- Closes the bottom of a lift column, guides its spindle's lower end and stops its carriage.
- Datum: column's middle plane (x to the right), front face of its spine plate (y forward), column's lower edge (z).
- Spindle: y = 15 mm. Its 5 mm journal ends at z = 4 mm and runs in a bronze bush, 9 mm outside, 5 mm long.
- Carriage: stops at z = 10 mm, bearing on y = 16 to 34 mm with 280 N (200 N motor, 80 N weight).
- Drag chain: 12 mm wide at x = 68 mm. Its bend, radius 20 mm about y = 20 mm, dips to z = 5 mm.
- Spine: M4 screw holes at x = ±55, z = 5.5 mm.
- Front covers: inner face at y = 45.5 mm, M3 screws at x = 0 and ±33, z = 5 mm.
- Side covers: inner faces at x = ±76 mm.
- Open sample plates pass below, so no oil may drip.
- 150 a year.

Sample plates pass under this block, so the bush's seat must not be a through hole. From the top, the 10 mm thickness holds the 5 mm bush, a 2 mm well for its oil and a 3 mm closed floor. The journal ends 1 mm above that floor. The seat is 9 H7 (9.000 to 9.015 mm), bored, as a reamer's lead would not finish it down to its shoulder. A sintered bush of 9 mm is itself made 0.02 to 0.04 mm oversize, so the press is 0.005 to 0.04 mm. In a seat of 8.98 mm it would be 0.04 to 0.06 mm and close the bush's bore on the journal.

The top face is the carriage's stop. Its 280 N act about 25 mm in front of the spine and pull on two M4 screws, 5.5 mm above the lower edge: 280 x 25 / 5.5 / 2 = 640 N each, which M4 carries easily.

A 6 mm deep pocket at the right rear corner lets the chain's bend dip below the stop face with 1 mm to spare. Three M3 threads in the front edge take the covers. The width of 151.6 mm leaves 0.2 mm to each side cover.

The block is milled from 6061-T6 bar, mainly from above, and anodised. The bush's seat is plugged meanwhile, as a coat of 0.01 mm would narrow it by about 0.01 mm, most of its tolerance. At 150 a year a casting tool would not pay.

The part in build123d (millimetres):

```python
"""Column foot.

Unlike in the brief, y runs backward here; the spine's front face lies at y = 97 and the column's lower edge at z = 252."""

from build123d import *

UP = (0, 0, 1)
RIGHT = (1, 0, 0)
FRONT = (0, -1, 0)
BACK = (0, 1, 0)
BOTH, CUT = (-1, 1), Mode.SUBTRACT
PITCH = {3: 0.5, 4: 0.7, 5: 0.8, 6: 1}  # ISO metric coarse
SHEET = 1.5  # covers; bent at a radius of one thickness
COLUMN_HALF = 77.5
COLUMN_Y = 50
COLUMN_Z = (252, 638)
SPINE_Y = (97, 106)
Z_PLATE_Z = (300, 383)
Z_TRAVEL = (-38, 195)
Z_ENDS = (Z_PLATE_Z[0] + Z_TRAVEL[0], Z_PLATE_Z[1] + Z_TRAVEL[1])
Z_SCREW_Y = 82
Z_BUSH = (5, 9, 5)
LANE_X = 68


def on(point, way=UP, along=None):
    """A place at the point, with its z axis toward way and its x axis toward along."""
    return Location(Plane(point, x_dir=along or (BACK if way[0] else RIGHT), z_dir=way))


def screws(kind, d, length, way, points):
    """A set of screws or dowels: where their heads seat, and the side that they go in from."""
    return kind, d, length, [on(p, way) for p in points]


COLUMN_FOOT_SCREWS = screws("Cap screw", 4, 12, BACK, [(s * 55, SPINE_Y[1] - 4.5, COLUMN_Z[0] + 5.5) for s in BOTH])
FACE_SCREWS = [screws("Button screw", 3, 6, FRONT, [(s * 33, COLUMN_Y, z) for z in (257, 607.5 if s else 616.5)]) for s in (-1, 0, 1)]


def block(xs, ys, zs, mode=Mode.ADD, r=0, axis=Axis.Z):
    """A box between limits (one number: that far to both sides), its edges along the axis rounded to r."""
    limits = [sorted(v) if isinstance(v, (tuple, list)) else (-v, v) for v in (xs, ys, zs)]
    box = Solid.make_box(*[b - a for a, b in limits], Plane([a for a, _ in limits], RIGHT, UP))
    add(box.fillet(r, box.edges().filter_by(axis)) if r else box, mode=mode)


def rod(d, zs, places=(Pos(),), mode=Mode.ADD):
    """A cylinder between two heights at each place."""
    with Locations(*places), Locations((0, 0, sum(zs) / 2)):
        Cylinder(d / 2, abs(zs[1] - zs[0]), mode=mode)


def bore(d, zs, places=(Pos(),)):
    rod(d, zs, places, CUT)


def tap_for(*groups, through=0):
    """Tapped holes: blind, with room under the tip, or through to so far from the head."""
    for kind, d, length, places in groups:
        depth = through or (6 if kind == "Standoff" else length) + 2 * PITCH[d]
        bore(d, (-depth, 0), places)
        if not through:
            bore(d - PITCH[d], (-depth - 2 * PITCH[d], 0), places)


with BuildPart() as foot:
    block(COLUMN_HALF - SHEET - 0.2, (COLUMN_Y + SHEET, SPINE_Y[0]), (COLUMN_Z[0], Z_ENDS[0]), r=2)
    bore(Z_BUSH[1], (-Z_BUSH[2], 0), [(0, Z_SCREW_Y, Z_ENDS[0])])  # H7, not anodised: the bush is oversize for its press
    bore(6, (-Z_BUSH[2] - 2, 0), [(0, Z_SCREW_Y, Z_ENDS[0])])  # a closed well for the bush's oil
    block((LANE_X - 7, COLUMN_HALF + 7), (60, SPINE_Y[1]), (Z_ENDS[0] - 6, Z_ENDS[0]), CUT, 7)  # for the chain's bend
    tap_for(COLUMN_FOOT_SCREWS, *FACE_SCREWS)

result = foot.part
```
